In a motor's holding brake, the rotating disc is squeezed between a steel armature and a steel plate.

- Squeezing force 1600 N. It must hold 40 N m at a friction value of 0.25, and survive 62 N m.
- It slides on a steel spline: involute, module 2, 33 teeth, 20 degrees, 70 over the tips, chamfered to 67 at the end where the disc goes on.
- It is put on over a bearing of 62 diameter, front face first.
- Six spacers of 9 diameter stand round it on a 132.5 circle. Before the spline enters, they alone keep the disc near the centre.
- Space between armature and plate with the brake closed: 6.0. The release gap is only 0.2, so thickness counts.
- It holds a standing shaft only; up to 3000 rpm when released.
- 4,000 a year.

Torque grows with radius, so the linings go as far out as the spacers allow. The outside is 122.4, which leaves 0.55 to each spacer. The lining starts at 98. Its mean radius is 55.1, and 2 x 0.25 x 1600 x 0.0551 gives 44 N m. Pressure is 1600 N over 4220 mm², about 0.4 MPa.

The whole disc is pressed hot from resin-bonded friction compound, spline included, so no lining has to be glued or riveted on. At 62 N m a tooth carries about 57 N if all share, which the compound can bear.

Inside the linings the web is 0.5 lower on each side, so only the linings touch. They are faced to 6.0 after pressing.

The spline has 0.2 of play and some mould draft. Its smallest bore is 63.3, which clears the bearing, and a cone at the front face leads it on over that.

The same cone leads the disc on to the spline. The loose disc can sit 0.64 off centre between two spacers, so the spline's chamfered end, 67 wide, needs an opening of 67 + 2 x 0.64 = 68.3. The cone is 69 wide at the face of the web, at 45 degrees; if it were only 67 there, the teeth would catch on the flat web. Each tooth keeps about 12 mm² of flank, and 57 N puts less than 5 MPa on it.

The model, in CadQuery:

```python
"""Friction disc."""

import math
import cadquery as cq

DISC_T = 6
DISC_D = 122.4
LINING_ID, DISC_RELIEF, DISC_STOCK = 98, 0.5, 0.3
SPLINE_MODULE = 2
SPLINE_TEETH = 33
SPLINE_PLAY = 0.2
SPLINE_DRAFT = 0.15


def polar(r, angle):
    return r * math.cos(math.radians(angle)), r * math.sin(math.radians(angle))


def spline_outline(play, z):
    """Involute spline, 20 degrees; play widens it to the shape of the mating bore."""
    pitch, pressure = SPLINE_MODULE * SPLINE_TEETH / 2, math.radians(20)
    base, tip = pitch * math.cos(pressure), pitch + SPLINE_MODULE + 2 * play
    involute = lambda angle: math.tan(angle) - angle
    half = lambda r: math.degrees((math.pi * SPLINE_MODULE / 4 + play / 2) / pitch + involute(pressure) - involute(math.acos(base / r)))
    low = base + 3 * play + 0.05
    mid = (low + tip) / 2
    step = 360 / SPLINE_TEETH

    outline = cq.Workplane("XY", origin=(0, 0, z)).moveTo(*polar(low, -half(low)))
    for i in range(SPLINE_TEETH):
        a = i * step
        outline = (
            outline
            .threePointArc(polar(mid, a - half(mid)), polar(tip, a - half(tip)))
            .threePointArc(polar(tip, a), polar(tip, a + half(tip)))
            .threePointArc(polar(mid, a + half(mid)), polar(low, a + half(low)))
            .threePointArc(polar(low, a + step / 2), polar(low, a + step - half(low)))
        )
    return outline.close().val()


HUB_TIP = SPLINE_MODULE * (SPLINE_TEETH + 2)


def friction_disc_moulding():
    web = [(0, DISC_RELIEF), (LINING_ID / 2 - 2 * DISC_RELIEF, DISC_RELIEF), (LINING_ID / 2 + 2 * DISC_STOCK, -DISC_STOCK), (DISC_D / 2, -DISC_STOCK)]
    bore = cq.Solid.makeLoft(
        [spline_outline(SPLINE_PLAY + SPLINE_DRAFT, 0), spline_outline(SPLINE_PLAY, DISC_T)], True
    )
    return (
        cq.Workplane("XZ")
        .polyline(web + [(r - 0.2 * (r == DISC_D / 2), DISC_T - z) for r, z in web[::-1]])
        .close()
        .revolve(360, (0, 0), (0, 1))
        .cut(cq.Workplane(obj=bore))
        .cut(cq.Workplane(obj=cq.Solid.makeCone(HUB_TIP / 2, HUB_TIP / 2 - 4, 4)))  # lead-in for the bearing and the spline, 69 wide at the face of the web
    )


# both linings are faced, since their thickness sets the gap
result = friction_disc_moulding().intersect(cq.Workplane("XY").circle(DISC_D).extrude(DISC_T))
```
